A hinged window closes over a breaker well and must keep splashing water out. We need the seal between them, one a board, 20,000 a year.

Take the middle of the well as datum. The seal lies on a flat ledge round the well's opening, which is 110 x 66. The ledge ends at 116 x 75, and the seal may overhang the opening by up to 0.5 mm. A rib on the window lands on it: 114.2 x 70.2 over its outside, 1.2 wide, stopping 1.25 above the ledge. Hinge play can leave it 0.15 higher. The window is pushed shut by hand, so squeezing the seal should take less than 15 N.

A soft sponge suits a light closing force. I use closed-cell EPDM foam, 2 mm thick and self-adhesive, die-cut as one closed frame so that there is no joint to leak.

The rib stops 1.25 to 1.4 above the ledge, which squeezes the foam by 30 to 38%. At 30% it needs about 17 kPa, so the rib's 360 mm of length takes 360 x 1.2 x 0.017 = 7 N.

The frame is 115.6 x 72.2 outside, just inside the ledge's width, and 3.1 wide. That leaves at least 0.7 mm of foam on either side of the rib for misplacement. At the left and right it overhangs the opening by 0.3 mm.

The part in CadQuery (millimetres):

```python
"""Window gasket."""

import cadquery as cq

WELL_W, WELL_H = 110, 66
FOAM = 2

w = WELL_W + 5.6
h = WELL_H + 6.2
r = 4.1
wide = 3.1

hole = (
    cq.Workplane("XY")
    .rect(w - 2 * wide, h - 2 * wide)
    .extrude(FOAM)
    .edges("|Z")
    .fillet(r - wide)
)

result = (
    cq.Workplane("XY")
    .rect(w, h)
    .extrude(FOAM)
    .edges("|Z")
    .fillet(r)
    .cut(hole)
)
```
